A vertical mist pipe, 50 mm outside and 46 inside, comes down through a 54 mm hole in a shelf and needs a sealed footing below it, which stays in place when the mist unit underneath is drawn out sideways. The shelf's underside is the datum and has two M4 threads 37 mm to each side of the pipe's axis; the pipe ends 18 mm below it, tapered to 48.4 mm over its last 3 mm, and is sealed by an O-ring of 50 x 2.5. The mist unit's mouth, 48 mm across, slides past 24 mm below the datum under a soft ring 64 mm outside that is 2 mm thick when squeezed. Disinfectant runs back down the pipe and must drip into that mouth; the pipe weighs under 1 kg, and 200 footings are needed a year.

A slice of PVC rod, turned on both sides, gives the seal groove and both sealing faces without a mould, and PVC stands the disinfectant.

The socket is 50.4 mm wide and 18 deep. Its groove is 54 mm across, which leaves 2 mm for the 2.5 mm ring and squeezes it by 0.5. A small bevel at the mouth helps the pipe in.

The pipe rests on a 4 mm floor with a 44 mm bore. That bore is narrower than the 48 mm mouth below, so drops fall inside it and not on the soft ring. With the floor, the foot ends 22 mm under the shelf, and the squeezed ring fills the last 2.

The body is 64 mm across, as wide as the soft ring, and leaves 5 mm of wall behind the groove. A flange, 86 mm across and 5 thick, reaches out to the two screws.

CAD program (OpenSCAD, mm):

```openscad
// Pipe foot. z = 0 is the floor that the pipe rests on, and z points up; the shelf's underside is at z = 18.

$fn = 192;

CLEAR_4 = 4.5;
SIDES = [1, -1];  // toward +x, then toward -x
PIPE_D = 50;
SOCKET_D = PIPE_D + 0.4;
SOCKET_L = 18;
SEAL_GROOVE_D = 54;  // for an O-ring 50 x 2.5
SEAL_GROOVE_W = 3.5;
// the pipe stands in a foot under the shelf, and stays there
FOOT_D = 64;
FOOT_FLOOR = 4;
FOOT_FLANGE = [86, 5];  // diameter, thickness
FOOT_SCREW = 37;
RISER_BORE = 44;

eps = 0.01;

module seal_groove(z) {
    translate([0, 0, z])
        cylinder(d = SEAL_GROOVE_D, h = SEAL_GROOVE_W, center = true);
}

FOOT_SHOULDER = SOCKET_L - FOOT_FLANGE[1];
FOOT_SEAL = SOCKET_L / 2;

// (r, z), from the bottom up
FOOT_OUTSIDE = [
    [FOOT_D / 2, -FOOT_FLOOR],
    [FOOT_D / 2, FOOT_SHOULDER],
    [FOOT_FLANGE[0] / 2, FOOT_SHOULDER],
    [FOOT_FLANGE[0] / 2, SOCKET_L]
];
// (r, z), from the top down
FOOT_INSIDE = [
    [SOCKET_D / 2 + 0.6, SOCKET_L],
    [SOCKET_D / 2, SOCKET_L - 1],
    [SOCKET_D / 2, 0],
    [RISER_BORE / 2, 0],
    [RISER_BORE / 2, -FOOT_FLOOR]
];

difference() {
    rotate_extrude()
        polygon(concat(FOOT_OUTSIDE, FOOT_INSIDE));

    seal_groove(FOOT_SEAL);

    for (side = SIDES)
        translate([side * FOOT_SCREW, 0, FOOT_SHOULDER - eps])
            cylinder(d = CLEAR_4, h = FOOT_FLANGE[1] + 2 * eps);
}
```
